- Inside a lamp's carbide chamber, a loose upright tube guides the water. This part locates that tube on the chamber's floor.
- Datum: the floor's upper face. The floor is 1 mm brass sheet, flat over 33 mm, with a 6.3 mm hole in the middle. The ground is 5 mm below the datum.
- The tube is 12 mm outside and 10 mm inside, and up to 79 mm tall. Its lowest drain holes have their lower edge 14 mm above its end.
- A water nozzle with a 4 mm tip comes down on the axis and must find the tube's open top.
- The tube lifts off by hand, often caked with lime.
- Load: at worst the whole 300 g charge, 3 N, leaning on the tube's top.
- Gas-tight at the floor, for 200 lamps a year.

The tube must lift off easily, yet stand straight enough for the nozzle to enter. The peg is 9.7 mm across for a 10 mm bore and 14 mm high, with a 1.5 mm lead. The play lets the tube's top lean by at most 0.3 / 12.5 × 79 = 1.9 mm. The nozzle tip has (10 − 4) / 2 = 3 mm to spare. The peg ends level with the tube's lowest holes, so water drains off it.

A 30 mm flange, 1.5 mm thick, gives a broad solder face that closes the floor's hole. The worst side load puts only 3 × 79 / 2,650 = 0.09 MPa on that face.

Below it, a 6 mm stub centres the part in the floor. It is 2 mm long, so it passes the sheet and stays 3 mm off the ground.

It is turned from C360 bar in two chuckings.

The part in CadQuery (millimetres):

```python
"""Distributor foot. Its stub centres it in the base; the distributor slips over its peg."""

import cadquery as cq

raw_play = 0.3  # play on the diameter where one side is spun, laser-cut or the bore of a tube
edge = 0.3  # broken edge
distributor_d = 12
distributor_wall = 1
foot_d, foot_t, peg_h, peg_lead, stub_d, stub_h = 30, 1.5, 14, 1.5, 6, 2
distributor_bore = distributor_d - 2 * distributor_wall

foot = cq.Workplane("XY").circle(foot_d / 2).extrude(foot_t).faces(">Z").edges().chamfer(edge)
peg = (
    cq.Workplane("XY")
    .circle((distributor_bore - raw_play) / 2)
    .extrude(foot_t + peg_h)
    .faces(">Z")
    .edges()
    .chamfer(peg_lead)
)
stub = cq.Workplane("XY").circle(stub_d / 2).extrude(-stub_h).faces("<Z").edges().chamfer(edge)

result = foot.union(peg).union(stub)
```
